We need the forearm of a robot arm, 500 a year. It holds the wrist at its front and two motors inside. Datum: wrist centre, x to the rear, y across, in mm.

- Wrist body: 68 wide, tilting about y.
- Tilt reducer: 56 mm body, 80 mm flange seated at y = 44, eight M3 on a 72 circle. Opposite, a 65 × 7 bearing from y = −37 to −44.
- A 12 mm stop pin crosses at x = 60, z = 0.
- Motors: 40 square, 100 long, lying across. Faces at x = 165, y = 44 and x = 309, y = −44. Their plates take M4 screws 24 × 62 apart. A hand must reach the plugs behind each motor.
- Rear flange: 122 across at x = 569, with an 80 mm pilot, a 6 mm pin at radius 51, 45°, and eight M5 on a 112 circle, 10° either side of y and z, driven from outside.
- Cables: they enter through the rear flange. Their clip's standoff screws into an M6 hole at x = 455, z = −14, on a seat inside the −y wall at y = −34, reached through a window in the +y wall. An M5 earth screw sits at x = 370, y = 44, z = 0.
- Wrist zero: a gauge key of 6 lies in a notch in the lower edge of the −y fork arm, at x = 0.

The payload is 59 N, up to 175 ahead of the wrist centre; the twist peaks at 50 N m. Belts and motors must be closed in against hose water.

Every gram here loads the joints behind it, so the forearm is an A356 sand casting, a box about 100 mm high and 104 mm wide. Its top and bottom walls are 6.5 mm and its sides 8 mm.

Both sides are open bays, 8 mm deep, inside a 9 mm rim that takes a cover on nine M4 screws. The motor plates and the reducer's flange sit there, and the belts run outside them, under the covers. A motor 100 mm long that starts at y = 44 ends at y = −56, beyond the far side's face, so each motor's window goes through both walls. Windows of 96 by 70 mm let a hand reach the plugs.

The fork is 72 mm wide inside and leaves 2 mm on each side of the wrist. An 11 mm bulkhead closes it off from the motor room. The reducer's bore and the bearing's bore are line-bored in one set-up, because they share the tilt axis.

At the rear, four round pockets give each pair of M5 heads room outside a 7 mm flange.

The model, in CadQuery:

```python
"""Forearm."""

import math
import cadquery as cq

X, Y = cq.Vector(1, 0, 0), cq.Vector(0, 1, 0)
PITCH = {3: 0.5, 4: 0.7, 5: 0.8, 6: 1, 8: 1.25, 10: 1.5, 12: 1.75, 16: 2}


def facing(origin, out):
    """The plane through origin that looks along out."""
    return cq.Plane(origin, X if abs(out.x) < 1e-9 else Y, out)


def polar(radius, angle):
    return radius * math.cos(math.radians(angle)), radius * math.sin(math.radians(angle))


def ring(pcd, count, start=0):
    return [polar(pcd / 2, start + 360 * k / count) for k in range(count)]


def grid(width, height, u=0, v=0):
    return [(u + a * width / 2, v + b * height / 2) for a, b in ((-1, -1), (1, -1), (1, 1), (-1, 1))]


def oblong(u0, u1, v0, v1, radius=0):
    return [(u0, v0, radius), (u1, v0, radius), (u1, v1, radius), (u0, v1, radius)]


def inset(points, by):
    """The oblong moved inward."""
    mid_u, mid_v = (points[0][0] + points[2][0]) / 2, (points[0][1] + points[2][1]) / 2
    return [(u + by * math.copysign(1, mid_u - u), v + by * math.copysign(1, mid_v - v), radius - by) for u, v, radius in points]


FOREARM = 647
NOTCH = (6, 16)  # width and length; at its zero, a gauge key of 6 lies in the notches on both sides of a joint
DRAFT, STOCK, LEAD, FIT = 1.2, 2.5, 0.5, 0.03  # FIT comes off the stop pin's hole, so that the pin is pressed in
SLIDE = 0.015
FAR, NEAR, REAR = Y, -Y, X
REDUCER_4 = {"out_z": 23}  # hollow strain wave, size 25
REDUCER_5 = {"body": 56, "pcd": 72, "count": 8}  # flat hollow strain wave, size 17
DOWEL_DEPTH = 6.5
DOWEL_SLIP = 6.02
NECK_X = 50
FOREARM_HALF, FOREARM_TOP, RIM, BAY_FLOOR, FORK_HALF, THROAT = 52, 50, 9, 44, 36, 112
FOREARM_LINE = [(-FOREARM_TOP, -FOREARM_TOP, FOREARM_TOP), (540, -FOREARM_TOP, 40), (540, FOREARM_TOP, 40), (-FOREARM_TOP, FOREARM_TOP, FOREARM_TOP)]
FOREARM_END = FOREARM - NECK_X - REDUCER_4["out_z"]
COLLAR_D, COLLAR_X, COLLAR_PILOT, COLLAR_EAR = 122, 569, 80, 7  # the forearm parts from its flange at COLLAR_X
COLLAR = [(0, 500), (84, 500), (98, 540, 20), (COLLAR_D, 556, 6), (COLLAR_D, COLLAR_X + 2), (0, COLLAR_X + 5)]
RIM_SCREWS = [(RIM / 2 - FOREARM_TOP, 0)] + [(86 + 138 * k, side * (FOREARM_TOP - RIM / 2)) for k in range(4) for side in (1, -1)]
BELT_SPAN = {5: 165, 6: 309}  # belts of 420 and 708
MOTOR_WINDOW, PLUG_WINDOW = (-28, 36, 48), (26, 124, 72)  # from and to behind the motor's axis, height; a hand reaches the motor's plugs through the second
CLIP_WINDOW = (400, 506, 72)
PLATE_SCREWS = (24, 62)
BEARING_5 = (50, 65, 7)
WRIST_BUFFER = (12, 25, 70)
COLLAR_WALL = 11
NOTCH_DEPTH = FOREARM_HALF - FORK_HALF + 1
CLIP_POINT = (455, -14)
CLIP_SEAT = facing((CLIP_POINT[0], 2 - FORK_HALF, CLIP_POINT[1]), Y)
FOREARM_SPOT = (26, 4)  # diameter and height

FAR_FLOOR, NEAR_FLOOR = [facing(side * BAY_FLOOR, side) for side in (FAR, NEAR)]
COLLAR_FACE = facing(REAR * COLLAR_X, REAR)

# plane, diameter, floor, top, lead
FORK_SEATS = [
    (facing((0, 0, 0), FAR), REDUCER_5["body"], FORK_HALF - 1, BAY_FLOOR, LEAD),
    (facing((0, 0, 0), NEAR), BEARING_5[1] + SLIDE, FORK_HALF - 1, BAY_FLOOR, LEAD),
]
COLLAR_SEATS = [
    (facing((0, 0, 0), REAR), COLLAR_D + 4, COLLAR_X, COLLAR_X + 5),
    (facing((0, 0, 0), REAR), COLLAR_PILOT, FOREARM_END - COLLAR_WALL - 1, COLLAR_X, LEAD),
]
COLLAR_POCKETS = [(facing((0, *point), REAR), 63, COLLAR_X - COLLAR_EAR - 22, COLLAR_X - COLLAR_EAR) for point in ring(157, 4)]  # each for the heads of two screws

# plane, points, diameter, depth, kind
SIDE_TAPS = [(facing(side * FOREARM_HALF, side), RIM_SCREWS, 4, 8, "tap") for side in (FAR, NEAR)]
FORK_TAPS = (FAR_FLOOR, ring(REDUCER_5["pcd"], REDUCER_5["count"]), 3, 10, "tap")
PLATE_TAPS = [(floor, grid(*PLATE_SCREWS, BELT_SPAN[k]), 4, 10, "tap") for k, floor in ((5, FAR_FLOOR), (6, NEAR_FLOOR))]
STOP_PIN = (FAR_FLOOR, [(60, 0)], WRIST_BUFFER[0] - FIT, 2 * BAY_FLOOR + 1, "ream")
COLLAR_BOLTS = (COLLAR_FACE, ring(112, 4, -10) + ring(112, 4, 10), 5.5, COLLAR_EAR)
COLLAR_DOWEL = (COLLAR_FACE, [polar(51, 45)], DOWEL_SLIP, DOWEL_DEPTH, "ream")
FOREARM_CLIP = (NEAR_FLOOR, [CLIP_POINT], 6, 12, "tap")
FOREARM_EARTH = (FAR_FLOOR, [(370, 0)], 5, 10, "tap")


def outline(points, plane):
    """A closed wire through (u, v, corner radius); the radius may be left out."""
    spots = [cq.Vector(p[0], p[1], 0) for p in points]
    path = cq.Workplane(plane)
    for k, here in enumerate(spots):
        radius = points[k][2] if len(points[k]) > 2 else 0
        start = here
        if radius:
            a, b = (spots[k - 1] - here).normalized(), (spots[(k + 1) % len(spots)] - here).normalized()
            half = a.getAngle(b) / 2
            start, end = here + a * (radius / math.tan(half)), here + b * (radius / math.tan(half))
            middle = here + (a + b).normalized() * (radius / math.sin(half) - radius)
        path = path.lineTo(start.x, start.y) if k else path.moveTo(start.x, start.y)
        if radius:
            path = path.threePointArc((middle.x, middle.y), (end.x, end.y))
    return path.close()


def drafted(points, y0, y1, edge=0):
    """An (x, z) oblong drawn from y0 to y1, widest at y = 0, its end faces rounded by edge."""
    slope = math.tan(math.radians(DRAFT))
    sections = [outline(inset(points, abs(y) * slope), cq.Plane.XZ((0, y, 0))).val() for y in sorted({y0, 0, y1})]
    body = cq.Workplane(obj=cq.Solid.makeLoft(sections, True))
    return body.faces("|Y").edges().fillet(edge) if edge else body


def turned(profile, plane):
    """A (diameter, height) profile revolved about the plane's normal."""
    body = outline([(d / 2, *rest) for d, *rest in profile], cq.Plane.XZ()).revolve(360, (0, 0, 0), (0, 1, 0))
    return body.solids().val().moved(cq.Location(plane))


def blended(first, second, radius):
    """Two bodies joined, with a fillet where they meet."""
    shells = [first.val().Shells()[0], second.Shells()[0]]

    def shared(edge):
        middle = cq.Vertex.makeVertex(*edge.positionAt(0.5).toTuple())
        return all(shell.distance(middle) < 1e-3 for shell in shells)

    return first.union(second).edges().filter(shared).fillet(radius)


def pilot(d, depth, kind):
    """Diameter and depth of the drill that goes before a tap or reamer."""
    if kind == "tap":
        return round(d - PITCH[d] + 0.01, 1), depth + 3 * PITCH[d]
    return (round(d - 0.2, 1), depth + 1) if kind == "ream" else (d, depth + 0.5)


def drills(plane, points, d, depth, kind="drill"):
    drill_d, drill_depth = pilot(d, depth, kind)
    step = [(drill_d, -depth), (d, -depth)] if drill_d < d else []
    profile = [(0, -drill_depth - drill_d / 2 * math.tan(math.radians(20))), (drill_d, -drill_depth), *step, (d, 0.5), (0, 0.5)]
    tool = turned(profile, cq.Plane.XY())
    return cq.Compound.makeCompound([tool.moved(cq.Location(plane) * cq.Location((u, v, 0))) for u, v in points])


def seat(plane, d, floor, top, lead=0):
    mouth = [(d, top - lead), (d + 2 * lead, top)] if lead else [(d, top)]
    return turned([(0, floor), (d, floor), *mouth, (0, top)], plane)


def forearm_casting():
    face = FOREARM_HALF + STOCK
    return blended(drafted(inset(FOREARM_LINE, -1), -face, face), turned(COLLAR, facing((0, 0, 0), REAR)), 3)


def forearm_cores():
    windows = [(0, CLIP_WINDOW, 0, 66), (BELT_SPAN[5], PLUG_WINDOW, 0, 66), (BELT_SPAN[6], PLUG_WINDOW, -66, 0)] + [(x, MOTOR_WINDOW, -66, 66) for x in BELT_SPAN.values()]
    room = drafted(oblong(THROAT + 12, 522, 5.5 - FOREARM_TOP, FOREARM_TOP - 5.5, 10), -FORK_HALF, FORK_HALF, 4)
    room = room.union(turned([(0, 505), (70, 505), (70, 600), (0, 604)], facing((0, 0, 0), REAR)))
    for x, (x0, x1, height), y0, y1 in windows:
        room = room.union(drafted(oblong(x + x0, x + x1, -height / 2, height / 2, 7), y0, y1))
    room = room.cut(turned([(0, -4), (26, -4), (20, STOCK), (0, STOCK)], CLIP_SEAT))
    fork = drafted(oblong(-76, THROAT + 1, -76, 76, 8), -FORK_HALF, FORK_HALF, 4)
    fork = fork.union(turned([(0, -66), (48, -66), (52, 0), (48, 66), (0, 66)], facing((0, 0, 0), FAR)))
    return room, fork


forearm = forearm_casting()
for core in forearm_cores():
    forearm = forearm.cut(core)
for side in (FAR, NEAR):
    forearm = forearm.cut(outline(inset(FOREARM_LINE, -3), facing(side * FOREARM_HALF, side)).extrude(4))
    forearm = forearm.cut(outline(inset(FOREARM_LINE, RIM), facing(side * BAY_FLOOR, side)).extrude(12))
for s in (*FORK_SEATS, *COLLAR_SEATS, *COLLAR_POCKETS):
    forearm = forearm.cut(seat(*s))
forearm = forearm.cut(cq.Workplane(CLIP_SEAT).circle(FOREARM_SPOT[0] / 2).extrude(FOREARM_SPOT[1]))
for holes in (*SIDE_TAPS, FORK_TAPS, *PLATE_TAPS, STOP_PIN, COLLAR_BOLTS, COLLAR_DOWEL, FOREARM_CLIP, FOREARM_EARTH):
    forearm = forearm.cut(drills(*holes))

# the zero notch runs outward from the fork's lower edge
forearm = forearm.cut(
    cq.Workplane(facing(NEAR * (FOREARM_HALF - NOTCH_DEPTH), NEAR))
    .center(0, -(FOREARM_TOP - 2 + NOTCH[1] / 2))
    .slot2D(NOTCH[1], NOTCH[0], 90)
    .extrude(NOTCH_DEPTH + 0.5)
)

result = forearm
```
